- Front cover of a crawler's gear housing; it also carries the camera.
- Housing: six-sided, with alternating sides of 105 and 50 mm, and an open bore of 100 mm. It has nine M3 threads, 8.2 mm deep. On each long side they lie 54.7 mm from the centre axis, at the middle and 49.5 mm to either side. A 1 mm rubber gasket lies between.
- Camera assembly on the outside: four M3 screws at ±11 and ±19 mm from the axis, put in from behind. Its 16 mm square circuit ends just in front of the plate, and its lead passes back through it.
- Outside is water up to 3 m deep, with knocks from scale.
- Screw heads must not stand proud on either face.
- Ten a year.

This is a flat cover with no bends, so it is laser cut from 4 mm 6061 plate. The screw holes are drilled and countersunk afterwards in a jig, then the plate is anodised.

Thickness is set by the screws more than by the water. An M3 countersink is under 2 mm deep, so 4 mm leaves sound metal beneath each head. At 3 m of water, a plain disc over the 100 mm bore would see about 1.24 × 0.03 × 50² / 4² = 6 MPa.

The outline follows the housing. Its nine screws stand 45 to 50 mm apart, close enough for a plate this thick to press the gasket between them. They are sunk from the front, and the camera's four from behind, so both faces stay flush.

The central hole is 30 mm, wider than the 16 mm square circuit, 22.6 mm over its corners, so the lead can leave it straight back.

The part in CadQuery (millimetres):

```python
"""Nose plate."""

import math
import cadquery as cq

CLEARANCES = {2: 2.4, 3: 3.4, 4: 4.5, 5: 5.5}
NOSE_LONG = 105
NOSE_SHORT = 50
NOSE_PLATE_T = 4
NOSE_INSET = 4.5
CAMERA_HOLE = 30
CAMERA_SCREWS = [(x, y) for x in (-11, 11) for y in (-19, 19)]


def sin(angle):
    return math.sin(math.radians(angle))


def cos(angle):
    return math.cos(math.radians(angle))


def countersunk(size):
    """For an ISO 10642 head."""
    return CLEARANCES[size], 2 * 1.12 * size, 90


def across(angle, lateral, radial):
    """The point (lateral, radial), turned about the centre axis by that angle."""
    return lateral * cos(angle) - radial * sin(angle), lateral * sin(angle) + radial * cos(angle)


NOSE_APOTHEM = (NOSE_LONG + 2 * NOSE_SHORT) / (2 * math.sqrt(3))
NOSE_CORNERS = [across(a, s * NOSE_LONG / 2, NOSE_APOTHEM) for a in (0, 120, 240) for s in (1, -1)]
NOSE_SCREWS = [across(a, s * (NOSE_LONG / 2 - 3), NOSE_APOTHEM - NOSE_INSET) for a in (0, 120, 240) for s in (1, 0, -1)]

plate = (
    cq.Workplane("XY")
    .polyline(NOSE_CORNERS).close()
    .extrude(NOSE_PLATE_T)
    .edges("|Z").fillet(2)
    .faces(">Z").workplane(origin=(0, 0, NOSE_PLATE_T))
    .hole(CAMERA_HOLE)
    .pushPoints(NOSE_SCREWS)
    .cskHole(*countersunk(3))
    .faces("<Z").workplane(origin=(0, 0, 0))
    .pushPoints(CAMERA_SCREWS)
    .cskHole(*countersunk(3))
)

result = plate
```
